Six of these hold the four plastic shells of a two-pole circuit breaker together for life, against the gas pressure of a 10 kA fault. Each passes through a 2.4 mm hole. The stack is 35 mm thick, with a counterbore 5 mm wide and 0.7 mm deep in each outer face, so the seats are 33.6 mm apart. Neighbouring devices stand tight against both faces, so nothing may protrude. Only one side can be worked when closing, and 3,000,000 are used a year.

A solid tail would need a heavy blow, which could buckle a slim shank in its clearance hole and crush the plastic. This rivet is therefore semi-tubular: a 2 mm shank with a 1.5 mm bore in the tail. Rolling over the 0.25 mm wall takes about a third of the load that the shank bears.

It is cold headed from soft C10C steel, which also rolls without cracking, and zinc plated. The head is 4.6 mm wide and 0.7 mm thick, so it lies flush in its counterbore and spreads the load on the plastic. The rolled tail is 3.6 mm wide and stands only 0.25 mm above its seat. The bore ends 1 mm inside the seat, so nearly the whole shank stays solid. How much gas pressure the joint holds is to be tested.

The model, in build123d:

```python
"""Rivet."""

from build123d import *

PITCH = 17.5
RIVET_D = 2
RIVET_HEAD = 4.6
RIVET_SINK = 0.7
RIVET_BORE, RIVET_ROLL, RIVET_TAIL = 1.5, 3.6, 1.55


def rivet_profile(tail_set=True):
    """The tail is hollow, and is rolled over at a third of the load that the shank bears"""
    r, bore, head, grip = RIVET_D / 2, RIVET_BORE / 2, RIVET_HEAD / 2, PITCH - RIVET_SINK
    top = [(r, grip), (head, grip), (head, grip + 0.4), (head - 0.3, PITCH), (0.9, PITCH), (0.7, PITCH - 0.2), (0, PITCH - 0.2)]
    rolled = [(bore, bore - r - grip), (RIVET_ROLL / 2, bore - r - grip), (RIVET_ROLL / 2, -grip), (r, -grip)]
    straight = [(bore, -grip - RIVET_TAIL), (r, -grip - RIVET_TAIL)]
    return [(0, 1 - grip), (bore, 1 - grip), *(rolled if tail_set else straight), *top]


profile = rivet_profile()

with BuildPart() as p:
    with BuildSketch(Plane.XZ):
        Polygon(*profile, align=None)
    revolve(axis=Axis.Z)

result = p.part
```
